Fertiliser cakes when wet, so a drone's hopper needs a lid that a gloved hand opens many times a day and that stays shut in flight. Datum: centre of the filling neck's rim.

- Neck: 148 mm fore and aft, 284 mm across, corners R17.
- Seal: a foam strip on the rim, bonded to the lid, 6 mm thick, to be squeezed by 2 mm.
- Hinge: M3 pins across the front, 88 mm ahead and 2.5 mm below the rim. They sit in two brackets with 4.8 mm gaps, 45 mm either side.
- Catches: fixed barbs behind, 96 mm either side and 16 mm wide; tips 81.5 mm back, undersides about 28 mm below the rim.
- It must open past 180 degrees.
- Sun, rain, fertiliser dust. 2,000 a year.

Sun and knocks from bags suggest ASA, moulded with its hinge lugs and catches in one piece, so that nothing can be lost in a field.

The tray shape is 162 x 298 mm and 14 mm deep, with 2.5 mm walls and a rim that hangs over the neck to shed rain. Low crossing ribs stiffen the top inside the foam strip. Two 4 mm lugs enter the bracket gaps.

At the back two sprung tabs, 2 mm thick, hang 41 mm below the top. Each has a window 17 mm wide that snaps over a barb, and a lip standing out 15 mm for a gloved finger. The barb overlaps the tab by 2.5 mm. Slits free the tab from 4 mm below the top, which gives it 30.5 mm of bending length down to the window's lower edge. That strains the tab by 1.5 x 2 x 2.5 / 30.5² = 0.8%, which ASA can repeat. The price is a light hold, to be proved in flight. Slides form the windows and lips.

CAD program (CadQuery, mm):

```python
"""Hopper lid."""

import math
import cadquery as cq

DRAFT, SLIDE_DRAFT = 1, 0.6
SHUT_OFF = 3  # draft of the edges along which a mould's cavity shuts on its core
COVER_R = 1.2
RIB_R = 0.6
LID_L = 162
LID_W = 298
LID_R = 20
LID_H = 14
LID_WALL = 2.5
HINGE_X, HINGE_Z, HINGE_Y, LID_LUG = -88, -9, 45, 4  # the lid's hinges
CATCH_Y, CATCH_W, CATCH_L, CATCH_T, CATCH_LIP = 96, 28, 41, 2, 15
KEEPER_Z = -31
KEEPER_W = 16
KEEPER_H = 7


def taper(height, draft=DRAFT):
    return abs(height) * math.tan(math.radians(draft))


def level(z):
    return cq.Workplane("XY", origin=(0, 0, z))


def rounded(w, h, r):
    return cq.Sketch().rect(w, h).vertices().fillet(r)


def catch_lip():
    """The finger lip at a tab's end, seen from the side: its first two corners span its top."""
    x, z = LID_L / 2, -CATCH_L
    return [(x - 1, z + 2.5), (x + CATCH_LIP, z + 1), (x + CATCH_LIP - 0.2, z - 4), (x + CATCH_LIP - 1.8, z - 4), (x + CATCH_LIP - 2.4, z - 1), (x + 1, z - 0.6), (x - 1, z + 0.2)]


def make_hopper_lid():
    """Its top lies at z = 0. Two lugs at the front take the hinge pins; two sprung tabs at the back catch on the keepers."""
    edge = LID_L / 2
    catches = (-CATCH_Y, CATCH_Y)

    # the shell
    lid = (
        level(-LID_H)
        .placeSketch(rounded(LID_L, LID_W, LID_R))
        .extrude(LID_H, taper=2)
        .faces(">Z").edges().fillet(3)
    )
    cavity = (
        level(-LID_H)
        .placeSketch(rounded(LID_L - 2 * LID_WALL, LID_W - 2 * LID_WALL, LID_R - LID_WALL))
        .extrude(LID_H - LID_WALL, taper=2)
        .faces(">Z").edges().fillet(COVER_R)
    )
    lid = lid.cut(cavity)

    # ribs, 1.3 thick at their crests
    spread = 2 * taper(6, SLIDE_DRAFT)
    cross_ribs = (
        level(-1)
        .pushPoints([(0, y) for y in (-100, -50, 0, 50, 100)])
        .rect(120 + spread, 1.3 + spread)
        .extrude(-6, taper=SLIDE_DRAFT)
    )
    long_ribs = (
        level(-1)
        .pushPoints([(x, 0) for x in (-30, 30)])
        .rect(1.3 + spread, 256 + spread)
        .extrude(-6, taper=SLIDE_DRAFT)
    )
    lid = lid.union(cross_ribs).union(long_ribs)
    rib_feet = cq.selectors.BoxSelector((-65, -135, -3), (65, 135, -2), boundingbox=True)
    rib_crossings = cq.selectors.BoxSelector((-40, -110, -6), (40, 110, -3))
    lid = lid.edges(rib_feet + rib_crossings).fillet(RIB_R)

    # sprung tabs with their finger lips
    recesses = (
        level(-LID_H)
        .pushPoints([(edge - (5 + CATCH_T) / 2, y) for y in catches])
        .rect(5 - CATCH_T, CATCH_W + 2)
        .extrude(LID_H - 4, taper=2)
    )
    tabs = (
        level(-LID_H)
        .pushPoints([(edge - CATCH_T / 2, y) for y in catches])
        .rect(CATCH_T, CATCH_W - 0.4)
        .extrude(LID_H - CATCH_L, taper=SLIDE_DRAFT)
    )
    lip_ends = (
        level(-CATCH_L + 5)
        .pushPoints([(edge, y) for y in catches])
        .rect(60, CATCH_W - 2)
        .extrude(-10, taper=DRAFT)
    )
    lips = cq.Workplane("XZ").polyline(catch_lip()).close().extrude(LID_W, both=True).intersect(lip_ends)
    slits = (
        level(-LID_H - 1)
        .pushPoints([(edge, y + k * (CATCH_W / 2 + 1)) for y in catches for k in (-1, 1)])
        .rect(10, 2.4)
        .extrude(LID_H - 3, taper=SHUT_OFF)
    )
    windows = (
        cq.Workplane("YZ", origin=(edge - 5, 0, 0))
        .pushPoints([(y, KEEPER_Z + 3) for y in catches])
        .rect(KEEPER_W + 1, KEEPER_H + 6)
        .extrude(10)
    )
    lid = lid.cut(recesses).union(tabs).union(lips).cut(slits).cut(windows)

    # hinge lugs and their pin holes
    lug_start, lug_end = HINGE_X - 5, -edge + 1.5
    lugs = (
        level(-LID_H)
        .pushPoints([((lug_start + lug_end) / 2, y) for y in (-HINGE_Y, HINGE_Y)])
        .rect(lug_end - lug_start, LID_LUG)
        .extrude(HINGE_Z + 5 + LID_H, taper=SLIDE_DRAFT)
    )
    pin = cq.Workplane("XZ").moveTo(HINGE_X, HINGE_Z).circle(3.2 / 2).extrude(60, both=True)
    return lid.union(lugs).cut(pin)


result = make_hopper_lid()
```
